Design a soft scraper that a chemist pushes onto a glass stirring rod to gather wet precipitate from beakers. The rod is 10 ±0.2 mm in diameter with a rounded end, and enters along the scraper's axis. Friction on the glass is about 0.15 wet and 0.9 dry.

Taking the rod's entry as datum, the scraper may extend 130 mm, and bare glass must stay at least 80 mm from any point of the scraping end. That end needs 18 mm of straight contact, must reach into the corner of a beaker 50 mm across, and should bend at least 25° under 1.5 N. A press on one corner can twist the scraper on the rod with 25 N·mm while the joint is wet. It must still push off a dry rod by hand, with 50 N at most.

It sees water, dilute acids and alkalis, and ethanol wipes, at 0 to 70 °C. Mass: 13 g at most. We need 30,000 a year.

Friction alone can hold this, so I make it one piece of natural rubber, 45 Shore A, compression moulded around a core pin. The bore tapers from 9.5 to 8.9 mm: a light seal at the mouth, a firmer grip deeper in, and draft for the pin. With a wall of about 2 mm it presses on a 10 mm rod with some 84 N, which holds 0.15 × 84 × 5 = 63 N·mm wet. If the bore comes out 0.2 mm oversize, the smallest rod is still pressed with about 42 N and holds 0.15 × 42 × 4.9 = 31 N·mm, above the 25 N·mm asked. A bore 0.2 mm larger, tapering from 9.7 to 9.1 mm, would hold only about 16 N·mm in the same loose pair. Pushed at the rim, a dry sleeve shortens and swells, which eases its grip, so even the largest rod in a bore 0.2 mm undersize should come off at about 40 N, within the 50 N allowed.

A 63 mm socket with a domed floor takes the rounded rod end and keeps bare glass 97.9 mm from the nearest corner of the scraping end.

The blade is solid, 19 × 7.5 mm, and bends about 25° at 1 N. Cutting its end at 48° gives 20.2 mm of straight edge and a toe for corners. The wiping edges are rounded only 0.3 mm. The mould parts in the blade's plane, so the 0.1 mm seam runs down the sides, clear of those edges.

The part in CadQuery (millimetres):

```python
"""Tip."""

import math
import cadquery as cq

MOUTH_D = 14
NECK_D = 13
SLEEVE_L = 63
RIM_R = 0.5                 # outside, and inside as a lead-in that opens 0.5 wider than the rod
ROD_D = 10
BORE_D = ROD_D - 0.5        # grips the smallest rod even if moulded 0.2 oversize
FLOOR_D = ROD_D - 1.1       # the taper is the core pin's draft, 0.3 degrees a side
SOCKET_DEPTH = 63           # to the crown of a domed floor
SHOULDER_L = 7
SHOULDER_SECTIONS = 8
BLADE_W = 19
BLADE_T = 7.5               # solid inside
BLADE_R = 2
SLANT = 48                  # working end to the axis
WIPE_R = 0.3                # the two wiping edges stay crisp
TOE_X = 115
BLADE_X = SLEEVE_L + SHOULDER_L
HEEL_X = TOE_X - BLADE_W / math.tan(math.radians(SLANT))
SEAM_H = 0.1
SEAM_W = 0.8
SEAM_END = 1                # short of the rim and of the working end


def blade_outline():
    """Ends and middles, in turn, of the blade outline's sides and corners."""
    w, t = BLADE_W / 2, BLADE_T / 2
    c = BLADE_R * (1 - math.sqrt(0.5))
    half = [
        (w, BLADE_R - t), (w, 0),
        (w, t - BLADE_R), (w - c, t - c),
        (w - BLADE_R, t), (0, t),
        (BLADE_R - w, t), (c - w, t - c),
    ]
    return half + [(-y, -z) for y, z in half]


def shoulder_section(along):
    """The neck's circle at 0, easing into the blade's outline at 1."""
    flat = along ** 2 * (3 - 2 * along)
    points = []
    for y, z in blade_outline():
        r = cq.Vector(y / BLADE_W, z / BLADE_T).normalized() * (NECK_D / 2)
        points.append((r.x + (y - r.x) * flat, r.y + (z - r.y) * flat))

    section = cq.Workplane("YZ", origin=(SLEEVE_L + along * SHOULDER_L, 0, 0)).moveTo(*points[0])
    for k in range(1, len(points), 2):
        middle, end = points[k], points[(k + 1) % len(points)]
        if along == 1 and k % 4 == 1:       # the blade's sides are straight
            section = section.lineTo(*end)
        else:
            section = section.threePointArc(middle, end)
    return section.wire().val()


def socket():
    """The room for the rod: a smooth, tapered bore with a lead-in and a domed floor."""
    r, dome = BORE_D / 2, FLOOR_D / 2
    return (
        cq.Workplane("XY")
        .moveTo(0, r + RIM_R)
        .radiusArc((RIM_R, r), -RIM_R)
        .lineTo(SOCKET_DEPTH - dome, dome)
        .radiusArc((SOCKET_DEPTH, 0), dome)
        .lineTo(0, 0)
        .close()
        .revolve(360, (0, 0, 0), (1, 0, 0))
    )


def tip_body():
    """The shape that the mould gives, without its flash."""
    # Sleeve
    sleeve = (
        cq.Workplane("XY")
        .polyline([(0, 0), (SLEEVE_L, 0), (SLEEVE_L, NECK_D / 2), (0, MOUTH_D / 2)])
        .close()
        .revolve(360, (0, 0, 0), (1, 0, 0))
        .faces("<X").edges().fillet(RIM_R)
    )

    # Blade, and the shoulder that blends it into the sleeve
    blade = (
        cq.Workplane("YZ", origin=(BLADE_X, 0, 0))
        .rect(BLADE_W, BLADE_T)
        .extrude(TOE_X - BLADE_X + 1)       # 1 over, for the slant to cut off
        .edges("|X").fillet(BLADE_R)
    )
    sections = [shoulder_section(k / SHOULDER_SECTIONS) for k in range(SHOULDER_SECTIONS + 1)]
    shoulder = cq.Workplane(obj=cq.Solid.makeLoft(sections))

    # Slanted working end
    slant = math.radians(SLANT)
    end = cq.Plane((TOE_X, BLADE_W / 2, 0), xDir=(0, 0, 1), normal=(math.sin(slant), -math.cos(slant), 0))
    waste = cq.Workplane(end).rect(3 * BLADE_W, 3 * BLADE_W).extrude(BLADE_W)
    blade = blade.cut(waste).faces(">X").edges().fillet(WIPE_R)

    return sleeve.union(shoulder).union(blade).cut(socket())


tip = tip_body()

# Seam: a low ridge down both sides
ease = SHOULDER_L / 3
for side, corner_x in ((1, TOE_X), (-1, HEEL_X)):
    start = (SEAM_END, side * MOUTH_D / 2, 0)
    neck_y, blade_y = side * NECK_D / 2, side * BLADE_W / 2
    along = cq.Vector(SLEEVE_L - start[0], neck_y - start[1], 0).normalized()
    path = (
        cq.Workplane("XY")
        .moveTo(start[0], start[1])
        .lineTo(SLEEVE_L, neck_y)
        .bezier(
            [
                (SLEEVE_L + along.x * ease, neck_y + along.y * ease),
                (BLADE_X - ease, blade_y),
                (BLADE_X, blade_y),
            ],
            includeCurrent=True,
        )
        .lineTo(corner_x - SEAM_END, blade_y)
        .wire()
    )
    seam = (
        cq.Workplane(cq.Plane(start, xDir=(0, 0, -side), normal=along))
        .polyline([(-SEAM_W, -SEAM_H), (SEAM_W, -SEAM_H), (0, SEAM_H)])
        .close()
        .sweep(path, transition="transformed")
    )
    tip = tip.union(seam)

result = tip
```
